A hollow segment joins two drives of an indoor robot arm, 320 a year: from the centre of the first joint face, with z along its axis, the second axis runs along y at z = 200 mm, its joint face in the plane y = 0 and the segment on the +y side. Each drive has a 110 mm seat that slides 9.7 mm in, radial M4 button-head screws (head 7.6 × 2.2 mm) at 15° steps, 5 mm from the joint face, and a 3 mm dowel, toward +y at the first and −z at the second; a band closing at 120 mm diameter hides the heads, held by one M2 screw in their row, 7.5° from +y toward −x at the first face or from +z toward +x at the second. A snap-on cover needs a round-ended opening of 90 × 108 mm with a 2.5 mm lip, centred at (0, 72.5, 201.5) and facing 24° up from +y, the load is 176 N m of bending with 176 N m of torque, and where y is negative nothing may come within 65 mm of the second axis.

The body has to lead from one round face to another at right angles, and stay hollow for drives and cables. I loft it as a boot: 120 mm round at both ends and about 100 mm wide at the neck, with a throat that curves away from the next segment.

The hollow turns a corner and leans out past its mouth, so a rigid core could not be drawn, while a sand core breaks up and comes out. Sand casting in A356 also suits 320 a year. Walls are 3.5 mm. Strength does not set them: a rim 1.8 mm thick all round, as under the screw heads, would see 176,000 / (π × 56² × 1.8) = 10 MPa from the bending and half of that in shear from the torque, together √(10² + 3 × 5²) = 13 MPa.

Only three places are milled: both rims and the cover's opening. A 5 mm ledge there is undercut by 1.2 mm behind the lip, for the hooks. Flats sink the screw heads to the 118 mm rim, under the band. The first face has 23 screws. The second has 21, because the throat bars the key from the two places beside the dowel.

The model, in build123d:

```python
"""Link."""

import math
from collections import namedtuple
from build123d import *

LINK_L = 200
LEAD = 0.5
PITCH = {2: 0.4, 2.5: 0.45, 3: 0.5, 4: 0.7, 5: 0.8, 6: 1}
CLEAR = {2: 2.3, 2.5: 2.8, 3: 3.4, 4: 4.5, 5: 5.5, 6: 6.6, 8: 9}
BUTTON_HEAD = (7.6, 2.2, 2.5)  # ISO 7380 M4: diameter, height, key
DRILL_POINT = 140
Holes = namedtuple("Holes", "d spots z way depth kind blind head", defaults=("drill", False, ()))


def polar(r, angle):
    return r * math.cos(math.radians(angle)), r * math.sin(math.radians(angle))


def circle(r, count, start=0):
    return [polar(r, start + 360 * k / count) for k in range(count)]


LINK_ROWS = [
    (-60, 9, 60, 9, 60, 0, 0), (-60, 32, 61, 32, 60, 0, 0), (-57, 57, 66, 56, 58, 0, 0), (-43, 81, 75, 80, 54, 0, 0),
    (-21, 100, 85, 104, 50, 0, 0), (-3, 115, 94, 130, 50, 0, 0), (8, 126, 104, 160, 53, 0, 0), (13, 133, 115, 193, 56, 0, 0),
    (14, 136, 111, 227, 58, 0, 0), (13, 138.5, 86, 254, 59, 0, 0), (11, 140, 47, 260, 60, 0, 0), (9, 140, 9, 260, 60, 0, 0)]
ARM_R = 60
WALL = 3.5
RIM_R, RIM_GAP, RIM_L = 59, 0.3, 9
SEAT_R, SEAT_L, LAND_R, LAND_L = 55, 9.7, 54.3, 13
RIM_ROW = 5
RIM_PLACES = 24
NOTCH_W = 3.1
NOTCH_L = 7
RIM_FLAT, POCKET_W, POCKET_CORNER = RIM_R - BUTTON_HEAD[1], 10.6, 1.5
RIM_HOLES = Holes(CLEAR[4], circle(RIM_FLAT, RIM_PLACES)[1:], RIM_ROW, 0, RIM_FLAT - SEAT_R + 0.5)
BAND_SCREW_AT = 7.5
Rim = namedtuple("Rim", "holes band_turn")
ROLL_RIM = Rim(RIM_HOLES, 0)
PITCH_RIM = Rim(RIM_HOLES._replace(spots=RIM_HOLES.spots[1:-1]), 180)
BAND_TAP = Holes(2, [polar(RIM_R, BAND_SCREW_AT)], RIM_ROW, 0, RIM_R - SEAT_R + 0.5, "tap")
ROLL_END = Location(Plane((0, 0, 0), x_dir=(0, 1, 0), z_dir=(0, 0, 1)))
PITCH_END = Location(Plane((0, 0, LINK_L), x_dir=(0, 0, -1), z_dir=(0, 1, 0)))
DOME_TILT = 24
DOME_FACE = Plane((0, 72.5, 201.5), x_dir=(1, 0, 0), z_dir=(0, *polar(1, DOME_TILT)))
WINDOW_R, WINDOW_RUN, LEDGE_T, LIP_T, LIP_W = 45, 18, 5, 2.5, 1.2


def chamfered(outline):
    """The corners of an outline, each chamfer as two."""
    points = []
    for before, corner, after in zip(outline[-1:] + outline, outline, outline[1:] + outline):
        if len(corner) == 2:
            points.append(corner)
        else:
            for other in (before, after):
                share = corner[2] / math.dist(corner[:2], other[:2])
                points.append((corner[0] + (other[0] - corner[0]) * share, corner[1] + (other[1] - corner[1]) * share))
    return points


def section(outline):
    with BuildSketch(Plane.XZ) as half:
        with BuildLine():
            Polyline(*chamfered(outline), close=True)
        make_face()
    return half.sketch


def mouths(holes, on=Location()):
    return [on * Location(Plane((x, y, holes.z), z_dir=(0, 0, holes.way) if holes.way else (x, y, 0))) for x, y in holes.spots]


def pilot(holes):
    """Diameter and depth of the drill that goes before a tap or reamer."""
    if holes.kind == "tap":
        return holes.d - PITCH[holes.d], holes.depth + 2 * PITCH[holes.d]
    return round(holes.d - 0.21, 1), holes.depth + 0.6


def drill(*patterns, on=Location()):
    """Cuts sets of holes in the piece that is being built; a blind one ends in its drill's point."""
    for holes in patterns:
        with Locations(*mouths(holes, on)):
            if len(holes.head) == 2:
                CounterBoreHole(holes.d / 2, holes.head[0] / 2, holes.head[1], holes.depth)
            elif holes.head:
                CounterSinkHole(holes.d / 2, holes.head[0] / 2, holes.depth, 90)
            else:
                Hole(holes.d / 2, holes.depth)
            if holes.blind:
                d, depth = pilot(holes)
                add(drill_point(d, depth), mode=Mode.SUBTRACT)


def drill_point(d, depth):
    with BuildPart() as point:
        revolve(section([(0, 0), (d / 2, 0), (d / 2, -depth), (0, -depth - d / 2 / math.tan(math.radians(DRILL_POINT / 2)))]), Axis.Z)
    return point.part


def blend(rows, u):
    """The section at u, on the cubic spline that the rows steer."""
    k = min(max(int(u), 0), len(rows) - 2)
    t, b, c = u - k, rows[k], rows[k + 1]
    a = rows[k - 1] if k else [2 * p - q for p, q in zip(b, c)]
    d = rows[k + 2] if k + 2 < len(rows) else [2 * q - p for p, q in zip(b, c)]
    return [((1 - t) ** 3 * p + (3 * t ** 3 - 6 * t * t + 4) * q + (3 * (t + t * t - t ** 3) + 1) * r + t ** 3 * s) / 6 for p, q, r, s in zip(a, b, c, d)]


def skin_point(rows, u, turn, wall=0):
    """A point of section u, from the throat (turn 0) to the back (pi), a wall's depth under the skin."""
    throat_y, throat_z, back_y, back_z, half, egg, full = blend(rows, u)
    c = -math.cos(turn)
    at = Vector(half * math.sin(turn) * (1 + egg * c + full * c * c), (throat_y + back_y + (back_y - throat_y) * c) / 2, (throat_z + back_z + (back_z - throat_z) * c) / 2)
    if wall:
        across = skin_point(rows, u, turn + 0.01) - skin_point(rows, u, turn - 0.01)
        along = skin_point(rows, u + 0.01, turn) - skin_point(rows, u - 0.01, turn)
        at -= across.cross(along).normalized() * wall
        at = Vector(at.X, rows[-1][0] - wall if u == len(rows) - 1 else at.Y, rows[0][1] - wall if u == 0 else at.Z)
    return at


def boot(rows, wall=0):
    """A link's body, lofted from its roll face round to its bending face; with a wall, the room inside it."""
    def arch(u):
        side = [skin_point(rows, u, math.pi * k / 12, wall) for k in range(13)]
        ways = [Vector(way * skin_point(rows, u, turn, wall).X / 0.001 * math.pi / 12, 0, 0) for way, turn in ((1, 0.001), (-1, math.pi - 0.001))]
        return Edge.make_spline(side, ways, parameters=list(range(13)), scale=False)
    arches = [arch(k / 3) for k in range(3 * len(rows) - 2)]
    flank = Shell.make_loft([Wire([edge]) for edge in arches]).face()
    return Solid(Shell([flank, flank.mirror(Plane.YZ), *(Face(Wire([edge, edge.mirror(Plane.YZ)])) for edge in (arches[0], arches[-1]))]))


def plug(r, low, high, on=Location()):
    return on * Solid.make_cylinder(r, high - low, Plane.XY.offset(low))


def rim_pockets(rim):
    with BuildSketch() as pockets:
        with Locations(*(Pos(x, y) * Rot(0, 0, math.degrees(math.atan2(y, x))) for x, y in rim.holes.spots)):
            RectangleRounded(POCKET_W / 2, POCKET_W, POCKET_CORNER, align=(Align.MIN, Align.CENTER))
    return pockets.sketch


def finish_rim(end, rim):
    """Seat, clocking notch, and the screws' pockets and holes at a joint face of the casting that is being built."""
    add(plug(SEAT_R, 0, SEAT_L, end), mode=Mode.SUBTRACT)
    add(plug(LAND_R, 0, LAND_L + 1, end), mode=Mode.SUBTRACT)
    add(end * Solid.make_cone(SEAT_R + LEAD + RIM_GAP, SEAT_R, LEAD + RIM_GAP), mode=Mode.SUBTRACT)
    with Locations(end * Pos(RIM_R, 0, 0)):
        Box(2 * RIM_L, NOTCH_W, 2 * NOTCH_L, mode=Mode.SUBTRACT)
    extrude(end * rim_pockets(rim), amount=RIM_L, mode=Mode.SUBTRACT)
    drill(rim.holes, on=end)
    drill(BAND_TAP, on=end * Rot(0, 0, rim.band_turn))


def window(grown=0):
    with BuildSketch(DOME_FACE) as opening:
        SlotCenterToCenter(WINDOW_RUN, 2 * (WINDOW_R + grown), rotation=90)
    return opening.sketch


def link_room():
    with BuildPart() as room:
        add(boot(LINK_ROWS, WALL))
        split(bisect_by=DOME_FACE.offset(-LEDGE_T), keep=Keep.BOTTOM)
        for end in (ROLL_END, PITCH_END):
            add(plug(ARM_R - 1, 0, LAND_L, end), mode=Mode.SUBTRACT)
    return room.part


with BuildPart() as link:
    add(boot(LINK_ROWS))
    split(bisect_by=DOME_FACE, keep=Keep.BOTTOM)
    for end in (ROLL_END, PITCH_END):
        add(plug(RIM_R, RIM_GAP, RIM_L, end))
    add(link_room(), mode=Mode.SUBTRACT)
    extrude(window(), amount=-LEDGE_T - 1, mode=Mode.SUBTRACT)
    extrude(Pos(DOME_FACE.z_dir * -LIP_T) * window(LIP_W), amount=LIP_T - LEDGE_T - 1, mode=Mode.SUBTRACT)  # the lip that the dome's hooks catch under
    finish_rim(ROLL_END, ROLL_RIM)
    finish_rim(PITCH_END, PITCH_RIM)

result = link.part
```
